- Lowest body plate of a 4.5 kg camera drone; carries four arms, the legs and the battery. 300 a year.
- Datum: body centre, y to the tail, mm.
- Arm roots, 15 wide, lie on top at 45° to the axes; M3 at 42, 54 and 66 out.
- A clamp plate, also 2.5 thick, lies on the arms, 8 above this plate; the bolts at 42 and 66 hold both plates to the arms.
- Leg plates, 2.5 thick, stand against both flanks of each root; their slots, 8.3 × 2.8, are centred 72.5 out.
- M3 at (±17.5, ±17.5), (±14.5, 96), (±44.7, −92.5), (±13, −108.5). M2 at (±12.75, −62.25 and −87.75).
- Neighbours' 2.7 pegs: (±37, ±15), (±17, 90).
- Battery plug, 21 × 10.4, passes at (0, 96).
- Motor wires rise at x ±24 to ±31, y within ±12.
- A 2 mm key reaches screws above (±24.5, 47.5).
- Two 20 wide straps at y ±37 hold a 0.8 kg pack on a 21 wide pad.
- Loads: 40 N upward, 200 out on any arm; in a hard landing, 24 N from the pack and 66 N upward from a leg.

The plate has to tie many neighbours together at little weight and cost. I rout it from 2.5 mm phenolic laminate: it is light, needs no tooling and fits the leg slots' 2.8 mm height. Carbon would be stiffer but dearer. The arms take the bending as far as their roots; across the middle, where they only meet, this plate and the clamp plate carry it as a pair, 10.5 mm apart between their middle planes. With 40 N on each of two neighbouring arms that is 2 × 40 N × 141 mm = 11.3 N m, or a pull of 1,080 N on the 65 × 2.5 mm left beside the wire slots: about 7 MPa, which the laminate bears easily.

Four fingers, as wide as the arm roots, run out under them to 80.5 mm. Each has a tab on both sides, 8 mm long, that reaches through the leg plate and ends flush with its outer face. Round reliefs of 1.4 mm radius at the tabs' roots let the leg plates seat, since a cutter can't leave a sharp inside corner.

The strap slots are 23 × 3 mm and stand 23 mm apart, just outside the pad. Two 8 × 31 mm slots pass the motor wires. Peg holes are 3 mm, M3 holes 3.3 mm, and two 4 mm holes let the key through. A narrow nose with an ear on each side, and a narrow tail, carry the remaining holes.

The part in build123d (millimetres):

```python
"""Bottom plate."""

import math
from build123d import *

PLATE = 2.5  # body, motor and leg plates
M2_FREE = 2.4
M3_FREE = 3.3
PEG_HOLE = 3
ROUTED_R = 1.4  # least inside radius of a body plate
ARM_ANGLES = (-45, 45, 135, 225)  # front left, rear left, rear right, front right
ROOT_HALF = 7.5
ARM_BOLTS, ARM_SCREW = (42, 66), 54  # two through bolts, and a screw that first fixes the arm to the bottom plate
LEG_GAP = 2 * ROOT_HALF
FINGER_FROM, TAB_FROM, TAB_TO, FINGER_END = 57.6, 68.5, 76.5, 80.5  # tabs of the body plates
FINGER_ROUND = 4
BODY_HALF = 40.5
SPINE_HALF, TAIL_HALF = 20, 21.5
POST_AT = (44.7, -92.5)
BAY_STANDOFF = (24.5, 47.5)
CHEEK_X, CHEEK_T = 10, 6
CHEEK_FOOT_Y = -108.5
CHEEK_SCREW_X = CHEEK_X + CHEEK_T / 2
BOTTOM_NOSE = [(SPINE_HALF, -112.5, 3), (SPINE_HALF, -96.4, 2), (48.5, -96.4, 3.5), (48.5, -88.7, 3.5), (SPINE_HALF, -88.7, 12), (SPINE_HALF, -46, 5)]
BOTTOM_TAIL = [(29, 52, 3), (TAIL_HALF, 60, 5), (TAIL_HALF, 105, 2)]
BELLY_KEY_HOLE = 4  # lets a 2 mm key up to the screws above
WIRE_SLOT_X, WIRE_SLOT = 27, (8, 31)  # the lower motors' wires rise through it
STRAP_SLOT_AT, STRAP_SLOT = (13, 37), (23, 3)
VIDEO_Y = -75
VIDEO_PITCH = 25.5
STACK_PITCH = 35
FILLER_PEG = (37, 15)
XT90_Y = 96
XT90_BODY = (21, 10.4)
XT90_SCREWS = 29
SPACER_PEG = (17, 90)


def corner(a, b, c, radius):
    """Start, middle and end of the arc that rounds the corner at b."""
    u, v = (a - b).normalized(), (c - b).normalized()
    half = math.radians(u.get_angle(v)) / 2
    run = radius / math.tan(half)
    return b + u * run, b + (u + v).normalized() * (radius / math.sin(half) - radius), b + v * run


def outline(points, radius=0):
    """A sketch through corners (x, y) or (x, y, own radius)."""
    at = [Vector(p[0], p[1]) for p in points]
    radii = [p[2] if len(p) > 2 else radius for p in points]
    arcs = [corner(at[i - 1], at[i], at[(i + 1) % len(at)], r) if r else (at[i],) * 3 for i, r in enumerate(radii)]
    with BuildSketch() as shape:
        with BuildLine():
            for arc, following, r in zip(arcs, arcs[1:] + arcs[:1], radii):
                if r:
                    ThreePointArc(*arc)
                if (following[0] - arc[2]).length > 1e-6:
                    Line(arc[2], following[0])
        make_face()
    return shape.sketch


def whole(half):
    """A left half, completed by its mirror image."""
    return [*half, *((-p[0], *p[1:]) for p in reversed(half) if p[0])]


def across(side):
    """The other side of an arm, walked the other way."""
    return [(p[0], -p[1], *p[2:]) for p in reversed(side)]


def pairs(*points):
    return [(side * x, y) for x, y in points for side in (1, -1)]


def fours(x, y):
    return pairs((x, -y), (x, y))


def on_arm(angle, r, t=0):
    c, s = math.cos(math.radians(angle)), math.sin(math.radians(angle))
    return r * c - t * s, r * s + t * c


ARM_SCREW_XY = [on_arm(a, ARM_SCREW) for a in ARM_ANGLES]
ARM_BOLT_XY = [on_arm(a, r) for a in ARM_ANGLES for r in ARM_BOLTS]
STACK_XY = fours(STACK_PITCH / 2, STACK_PITCH / 2)
VIDEO_XY = [(x, y + VIDEO_Y) for x, y in fours(VIDEO_PITCH / 2, VIDEO_PITCH / 2)]
XT90_XY = pairs((XT90_SCREWS / 2, XT90_Y))


def finger(angle, start, end):
    """The part of a body plate that covers an arm's root, with a tab on each side for the leg plates. start, end: where its edges leave the body."""
    tab = LEG_GAP / 2 + PLATE
    side = [(TAB_FROM, ROOT_HALF, 0), (TAB_FROM, tab, 0.3), (TAB_TO, tab, 0.3), (TAB_TO, ROOT_HALF, 0), (FINGER_END, ROOT_HALF, 0.5)]
    points = [(start, -ROOT_HALF, FINGER_ROUND), *across(side)[::-1], *side[::-1], (end, ROOT_HALF, FINGER_ROUND)]
    return [(*on_arm(angle, r, t), radius) for r, t, radius in points]


def body_outline(nose, tail):
    """The plate's outline, with the tabs' reliefs, the wire slots and the battery plug's opening."""
    side = BODY_HALF * math.sqrt(2) - ROOT_HALF
    half = [*nose, *finger(ARM_ANGLES[0], FINGER_FROM, side), *finger(ARM_ANGLES[1], side, FINGER_FROM), *tail]
    with BuildSketch() as shape:
        add(outline(whole(half)))
        with Locations([on_arm(a, r, t) for a in ARM_ANGLES for r in (TAB_FROM - ROUTED_R, TAB_TO + ROUTED_R) for t in (ROOT_HALF, -ROOT_HALF)]):
            Circle(ROUTED_R, mode=Mode.SUBTRACT)  # reliefs, so that the leg plates seat
        with Locations(pairs((WIRE_SLOT_X, 0))):
            RectangleRounded(*WIRE_SLOT, 2, mode=Mode.SUBTRACT)
        with Locations((0, XT90_Y)):
            RectangleRounded(XT90_BODY[0] + 0.4, XT90_BODY[1] + 0.4, 2, mode=Mode.SUBTRACT)
    return shape.sketch


with BuildPart() as plate:
    with BuildSketch():
        add(body_outline(BOTTOM_NOSE, BOTTOM_TAIL))
        with Locations(fours(*STRAP_SLOT_AT)):
            SlotOverall(*STRAP_SLOT, rotation=90, mode=Mode.SUBTRACT)
    extrude(amount=PLATE)
    with Locations(ARM_BOLT_XY + ARM_SCREW_XY + STACK_XY + XT90_XY + pairs(POST_AT, (CHEEK_SCREW_X, CHEEK_FOOT_Y))):
        Hole(M3_FREE / 2)
    with Locations(fours(*FILLER_PEG) + pairs(SPACER_PEG)):
        Hole(PEG_HOLE / 2)
    with Locations(pairs(BAY_STANDOFF)):
        Hole(BELLY_KEY_HOLE / 2)
    with Locations(VIDEO_XY):
        Hole(M2_FREE / 2)

result = plate.part
```
